A pipe crawler's large wheel has a split rim, so that a tyre with stiff beads can be changed by hand; this part is the outer half. Counting outward from the outer face of the rim's web, the rim's barrel is 92 mm in bore and ends at 26.7, and the tyre's bead, on a 100.8 mm seat, must be held at 27; four M4 screws on a 30 mm circle pass through into the wheel's centre. A central M8 screw with a 16.6 mm washer must go in and out through the part, and a tyre valve 9.6 mm across points outward 33.6 mm from the axis. The whole 25 kg machine may lean sideways on one wheel, in sewage and grit; 800 a year.

I turn it as a dish from 6061-T6 and mill windows through it. The hub sits on the rim's web and the dish reaches outward to the bead. There a 116 mm flange, 4 mm thick, holds the tyre. A 91.9 mm lip, 6 mm long, enters the barrel and centres the part, so the screws carry no radial load.

Eight spokes 5 mm wide leave gaps of about 21 mm at the valve's radius, enough for the valve and a pump's fitting, and they let mud fall out. The spokes slant by about 32 degrees, so each is 7.6 mm deep square to its length, with a section modulus of 5 × 7.6² / 6 = 48 mm³. If one spoke alone took the 245 N side load at the bead, 32 mm out, it would see 245 × 32 / 48 = 163 MPa, about 60% of this alloy's yield.

The hub is 14 mm thick with 7 mm counterbores, so the four screw heads lie below its face. Its 18 mm bore lets the central screw and washer through.

The four screws also hold this part against the tyre's air, which pushes it outward with about 1.2 kN for each bar. Shared by the eight spokes, that is 150 N each, or 150 × 32 / 48 = 100 MPa for each bar. On top of the 163 MPa from the side load, 1 bar makes 263 MPa, about 95% of yield, and 2 bar would pass it, so the tyre may have 1 bar at most. That still carries the whole machine on 25 cm² of one tyre's tread. Undone under pressure, they can let it fly off, and a plain flange would say nothing of it. So "MAX 1 BAR" and "LET AIR OUT FIRST" are engraved in the flange's outer face, 0.3 mm deep in letters 3 mm high. They stand on its flat band, 9 mm wide, which the tyre leaves in view.

CAD program (CadQuery, mm):

```python
"""Spoked flange. z counts outward from the crawler's middle plane; the outer face of the rim's web lies at z = 144."""

import math
import cadquery as cq

CLEAR = {2: 2.4, 2.5: 2.9, 3: 3.4, 4: 4.5, 5: 5.5, 8: 9}
TRACK = 280
FLANGE_R = 58
WELL_R = 46
RIM_W = 62
RIM_LIP = 4
RIM_OUT = (TRACK + RIM_W) / 2
RIM_WEB = (138, 144)
SPOKES, SPOKE_W, SPOKE_HUB_R, SPOKE_HUB_Y, SPOKE_SEAT = 8, 5, 21, 158, 151
WHEEL_BOLT_R = 15
WARNINGS, LETTER_SIZE, LETTER_DEEP = [("MAX 1 BAR", 50.5), ("LET AIR OUT FIRST", -50.5)], 4.3, 0.3  # words and their y; capitals are 3 high


def window_corner(radius, side):
    """Where a spoke's flank meets the circle of that radius, for the window on +x."""
    a = side * (math.pi / SPOKES - math.asin(SPOKE_W / 2 / radius))
    return radius * math.cos(a), radius * math.sin(a)


face, lip = RIM_OUT + RIM_LIP, WELL_R - 0.05
flange = (
    cq.Workplane("XZ")
    .polyline([
        (9, RIM_WEB[1]),
        (SPOKE_HUB_R - 0.5, RIM_WEB[1]),
        (SPOKE_HUB_R, RIM_WEB[1] + 0.5),
        (SPOKE_HUB_R, SPOKE_HUB_Y - 9),
        (lip, RIM_OUT - 6),
        (lip, RIM_OUT),
        (FLANGE_R - 0.8, RIM_OUT),
        (FLANGE_R, RIM_OUT + 0.8),
        (FLANGE_R, face - 1),
        (FLANGE_R - 1, face),
        (WELL_R + 2, face),
        (SPOKE_HUB_R, SPOKE_HUB_Y),
        (9.5, SPOKE_HUB_Y),
        (9, SPOKE_HUB_Y - 0.5),
    ])
    .close()
    .revolve(360, (0, 0, 0), (0, 1, 0))
)

inner, outer = SPOKE_HUB_R + 1, WELL_R - 2
window = (
    cq.Workplane("XY", origin=(0, 0, RIM_WEB[1]))
    .moveTo(*window_corner(inner, -1))
    .lineTo(*window_corner(outer, -1))
    .threePointArc((outer, 0), window_corner(outer, 1))
    .lineTo(*window_corner(inner, 1))
    .threePointArc((inner, 0), window_corner(inner, -1))
    .close()
    .extrude(face - RIM_WEB[1])
    .edges("|Z")
    .fillet(3.3)
)
for k in range(SPOKES):
    flange = flange.cut(window.rotate((0, 0, 0), (0, 0, 1), k * 360 / SPOKES))

flange = (
    flange.copyWorkplane(cq.Workplane("XY", origin=(0, 0, SPOKE_HUB_Y)))
    .polarArray(WHEEL_BOLT_R, 45, 360, 4)
    .cboreHole(CLEAR[4], 8, SPOKE_HUB_Y - SPOKE_SEAT)
)

# the screws also hold the flange against the tyre's air
for words, y in WARNINGS:
    letters = cq.Workplane("XY", origin=(0, y, face)).text(words, LETTER_SIZE, -LETTER_DEEP, combine=False)
    flange = flange.cut(letters)

result = flange
```
